Users open and shut a wall-mounted gas valve with this handle, which must travel exactly 90 degrees, show the valve's state and withstand 3 N m against either end. With the top of the valve's neck as datum, two opposite posts rise 4.5 mm from it, each 65 degrees wide between 17 and 20.5 mm diameter; a 12.5 mm bolt head inside them reaches 6.2 mm; and a brass hexagon of 18 mm across flats, with a 16 mm round foot, sits on the stem from 7 to 18.5 mm and takes an M6 set screw from the side at 13.3 mm. Seen from above, each post starts on the pipe's axis and runs anticlockwise; the open handle has its tail towards the inlet, and shuts clockwise. Below the datum the neck is 20.5 mm in diameter for 1.5 mm, then 22 mm. The handle may reach 57 mm towards the inlet, 60 mm sideways and 65 mm towards the regulator, indoors, at 1,500 a year.

The handle combines a grip, a hub with stops and a seat for the brass, which moulding gives in one shot. I choose PA6-GF30 for stiffness and mould it around the hexagon, so it can't turn on it.

Inside the hub, two ribs of 25 degrees leave gaps of 155 degrees. Less the 65 degree posts, that is 90 degrees of travel. Each rib overlaps its post by 4 mm in height and 1.75 mm radially. At 3 N m it carries 160 N, or 23 MPa.

The tail is 53 mm long, so a hand at 45 mm needs at most 67 N. A short pointed nose on the other side and sunk arrows show the direction of flow. The top is domed, and the arms are hollowed from below to walls of about 2.5 mm to avoid sink marks. The sides have 3 degrees of draft, with grooved flanks for grip. An 8 mm hole lets the set screw in.

The part in CadQuery (millimetres):

```python
"""Lever, its tail along -X; heights from the underside of its grip, 9.5 mm above the top of the valve's neck."""

from math import cos, radians, sin, sqrt, tan
import cadquery as cq

EDGE = 0.5
POST_BORE = 17
POST_ANGLE = 65
QUARTER_TURN = 90
HUB_D = 26
HUB_H = 9
HUB_LUG = (8, 1.5)
SET_SCREW_Z = 3.8
SET_SCREW_HOLE = 8
TAIL_L, TAIL_W, NOSE_L, NOSE_W, TIP_L, TIP_W = 53, 12, 26, 14, 33, 4
CROWN_H, CROWN_X, CROWN_R, CROWN_ACROSS_R = 12, -3, 450, 32
HUB_FLAT_L, RIB_PITCH, RIB_W, LEVER_DRAFT, LEVER_FILLET = 8, 1.8, 0.7, 3, 0.8
ARROWS, ARROW_DEPTH = ((-49, 10, 8, 3), (12, 17, 12, 5)), 0.4  # each: start, length, width, notch
HUB_BORE, LEVER_WALL, INSERT_AF, INSERT_END_D, INSERT_END_L = 21.2, 2.5, 18, 16, 1.5
LEVER_INSERT_Z = -2.5
LEVER_INSERT_L = 11.5


def revolved(*points):
    """A round feature about Z, from (diameter, height) points."""
    section = cq.Workplane("XZ").polyline([(d / 2, z) for d, z in points]).close()
    return section.revolve(360, (0, 0, 0), (0, 1, 0))


def polar(d, angle):
    return d / 2 * cos(radians(angle)), d / 2 * sin(radians(angle))


def lever_insert_outside():
    end = cq.Workplane("XY").circle(INSERT_END_D / 2).extrude(INSERT_END_L)
    prism = (
        cq.Workplane("XY", origin=(0, 0, INSERT_END_L))
        .polygon(6, INSERT_AF / cos(radians(30)))
        .extrude(LEVER_INSERT_L - INSERT_END_L)
    )
    return end.union(prism)


def crown(below):
    """The room under the lever's domed top, or under a skin so far below it."""
    axis_z = CROWN_H - CROWN_R
    return (
        cq.Workplane("YZ", origin=(CROWN_X, 0, 0))
        .moveTo(0, CROWN_H - CROWN_ACROSS_R)
        .circle(CROWN_ACROSS_R - below)
        .revolve(24, (0, axis_z, 0), (1, axis_z, 0))
        .rotate((CROWN_X, 0, axis_z), (CROWN_X, 1, axis_z), -12)
    )


def set_screw_hole(length):
    r = SET_SCREW_HOLE / 2
    return cq.Solid.makeCone(
        r, r + length * tan(radians(1)), length, cq.Vector(0, -INSERT_AF / 2, SET_SCREW_Z), cq.Vector(0, -1, 0)
    )


half = [(-TAIL_L, TAIL_W / 2), (-HUB_FLAT_L / 2, HUB_D / 2), (HUB_FLAT_L / 2, HUB_D / 2), (NOSE_L, NOSE_W / 2), (TIP_L, TIP_W / 2)]
outline = [(x, -y) for x, y in half] + half[::-1]

arrow = cq.Workplane("XY")
for x, length, width, notch in ARROWS:
    arrow = arrow.polyline([(x, -width / 2), (x + length, 0), (x, width / 2), (x + notch, 0)]).close()
arrow = arrow.extrude(CROWN_H + 1).cut(crown(ARROW_DEPTH))

hub_wall_r = HUB_D / 2 - 0.3
hollows = (
    cq.Workplane("XY")
    .polyline(outline)
    .close()
    .offset2D(-LEVER_WALL - 0.5, "intersection")
    .extrude(CROWN_H, taper=1)
    .cut(cq.Solid.makeCone(hub_wall_r, hub_wall_r + CROWN_H * tan(radians(1)), CROWN_H))
    .intersect(crown(LEVER_WALL))
)

lever = (
    cq.Workplane("XY")
    .polyline(outline)
    .close()
    .extrude(CROWN_H + 1, taper=LEVER_DRAFT)
    .intersect(crown(0))
)
lever = lever.edges().filter(lambda e: e.BoundingBox().zmin > 1).fillet(LEVER_FILLET)

for start, end in ((half[1], half[0]), (half[2], half[3])):  # ribbed flanks
    for side in (1, -1):
        a, b = cq.Vector(start[0], side * start[1], 0), cq.Vector(end[0], side * end[1], 0)
        along = (b - a).normalized()
        inward = cq.Vector(along.y, -along.x, 0) * (side * (1 if along.x > 0 else -1))
        lean = cq.Vector(0, 0, 1) + inward * tan(radians(LEVER_DRAFT))
        count = int(((b - a).Length - HUB_FLAT_L / 2) / RIB_PITCH)
        grooves = (
            cq.Workplane(cq.Plane(origin=a, xDir=along, normal=lean))
            .workplane(offset=-CROWN_H)
            .pushPoints([(HUB_FLAT_L / 2 + k * RIB_PITCH, 0) for k in range(count)])
            .polygon(4, RIB_W * sqrt(2))
            .extrude(2 * CROWN_H)
        )
        lever = lever.cut(grooves)

hub_d = HUB_D - 2 * EDGE
lever = lever.union(revolved((0, 0), (hub_d, 0), (hub_d - 0.3, -HUB_H), (0, -HUB_H)))

# lug under the tail
lug_w, lug_h = HUB_LUG
draft = lug_h * tan(radians(1))
lug_ring = revolved(
    (HUB_BORE, -HUB_H),
    (hub_d - 0.3, -HUB_H),
    (hub_d - 0.3 - 2 * draft, -HUB_H - lug_h),
    (HUB_BORE + 2 * draft, -HUB_H - lug_h),
)
lug = (
    cq.Workplane("YZ")
    .polyline(
        [
            (-lug_w / 2, -HUB_H),
            (lug_w / 2, -HUB_H),
            (lug_w / 2 - draft, -HUB_H - lug_h),
            (-lug_w / 2 + draft, -HUB_H - lug_h),
        ]
    )
    .close()
    .extrude(-HUB_D)
    .intersect(lug_ring)
)
lever = lever.union(lug)

# room for the posts, between two stop ribs
gap = POST_ANGLE + QUARTER_TURN
room = (
    cq.Workplane("XY", origin=(0, 0, -HUB_H))
    .moveTo(*polar(HUB_BORE, 0))
    .threePointArc(polar(HUB_BORE, gap / 2), polar(HUB_BORE, gap))
    .lineTo(*polar(POST_BORE, gap))
    .threePointArc(polar(POST_BORE, (gap + 180) / 2), polar(POST_BORE, 180))
    .lineTo(*polar(HUB_BORE, 180))
    .threePointArc(polar(HUB_BORE, 180 + gap / 2), polar(HUB_BORE, 180 + gap))
    .lineTo(*polar(POST_BORE, 180 + gap))
    .threePointArc(polar(POST_BORE, (gap + 540) / 2), polar(POST_BORE, 0))
    .close()
    .extrude(HUB_H + LEVER_INSERT_Z, taper=0.5)
)
lever = (
    lever.cut(room)
    .cut(hollows)
    .cut(arrow)
    .cut(lever_insert_outside().translate((0, 0, LEVER_INSERT_Z)))
    .cut(set_screw_hole(HUB_D))
)

result = lever
```
